A camera mast, a tube of 45 mm outside and 41 mm inside, stands on the front edge of a rover's body, and this fitting ties it to the frame. Put the origin on the mast's axis at the deck's top, with y toward the rear. The tube's end is to rest 8 mm above the deck, and two M5 screws enter from behind, 24 and 64 mm up.

Below the deck lie a 20 mm rail and then a 40 × 20 mm slotted upright, both centred on the axis. The upright reaches down to -253 mm. It has M5 threads in its top at x = ±10, reached through the rail, and slots for M4 nuts at x = ±10 in its rear face, at y = 10. The space behind it is free, and the deck has an opening of 44 × 17 mm over it, centred at x = 0, y = 17.5. Somebody may pull the mast with 100 N, 963 mm above the deck. Two a year.

The pull makes 100 N × 0.963 m = 96 N m at the deck. Two M5 screws on the axis can't resist that well fore and aft: levering over the upright's 10 mm half-depth, each would see 4.8 kN. So a tongue, 42 × 15 mm, runs 220 mm down the upright's rear face. Two M4 screws near its end, 210 mm down, then hold about 230 N each. The tongue itself bends with 96,000 / (42 × 15² / 6) = 61 MPa, which 6061-T6 bears easily.

Above the 8 mm sole stands the spigot, 40.7 mm across and 70 mm long, which slips into the tube and has two M5 threads in its back. Its 32 mm bore lets the heads of the two M5 screws, and their key, down to the sole.

Sole, tongue and spigot are one piece, so no joint lies in the bending path. It is milled from flat bar: outline and tongue first, then the back, then the spigot on end.

The part in FreeCAD (millimetres):

```python
"""Mast spigot. The mast's tube slides over it, and is screwed to it from behind; its tongue takes the bending down to the mast upright."""

import FreeCAD as App
import Part
from FreeCAD import Vector

CLEAR = {3: 3.4, 4: 4.5, 5: 5.5, 6: 6.6, 8: 9}  # ISO 273, medium
CELL = 20
FOOT_FLOOR = 8
TONGUE, SPIGOT_D, SPIGOT_BORE, SPIGOT_L = (42, 15, 220), 40.7, 32, 70
MAST_LOCK_Z = (24, 64)
UP, BACK = Vector(0, 0, 1), Vector(0, 1, 0)


def drilled(d, depth, point, normal):
    """A hole down from a point on a face, the normal pointing out of the metal."""
    return Part.makeCylinder(d / 2, depth, point, normal * -1)


def cores(cells):
    return [CELL * (k - (cells - 1) / 2) for k in range(cells)]


TONGUE_SCREW_Z = 10 - TONGUE[2]
SPIGOT_SOLE = (TONGUE[0], TONGUE[0] / 2 + CELL / 2 + TONGUE[1])

spigot = Part.makeCylinder(SPIGOT_D / 2, FOOT_FLOOR + SPIGOT_L)
top = [e for e in spigot.Edges if abs(e.CenterOfMass.z - FOOT_FLOOR - SPIGOT_L) < 1e-3]
spigot = spigot.makeChamfer(0.3, top)

sole = Part.makeBox(*SPIGOT_SOLE, FOOT_FLOOR, Vector(-SPIGOT_SOLE[0] / 2, -TONGUE[0] / 2, 0))
tongue = Part.makeBox(*TONGUE, Vector(-TONGUE[0] / 2, CELL / 2, -TONGUE[2]))
spigot = spigot.multiFuse([sole, tongue]).removeSplitter()

holes = [drilled(SPIGOT_BORE, SPIGOT_L, Vector(0, 0, FOOT_FLOOR + SPIGOT_L), UP)]
holes += [drilled(CLEAR[5], FOOT_FLOOR, Vector(x, 0, FOOT_FLOOR), UP) for x in cores(2)]
holes += [drilled(CLEAR[4], TONGUE[1], Vector(x, CELL / 2 + TONGUE[1], TONGUE_SCREW_Z), BACK) for x in cores(2)]
# The lock holes start 1 mm clear of the round back
holes += [drilled(5, SPIGOT_D / 4 + 1, Vector(0, SPIGOT_D / 2 + 1, z), BACK) for z in MAST_LOCK_Z]
for hole in holes:
    spigot = spigot.cut(hole)

result = spigot.removeSplitter()
Part.show(result)
```
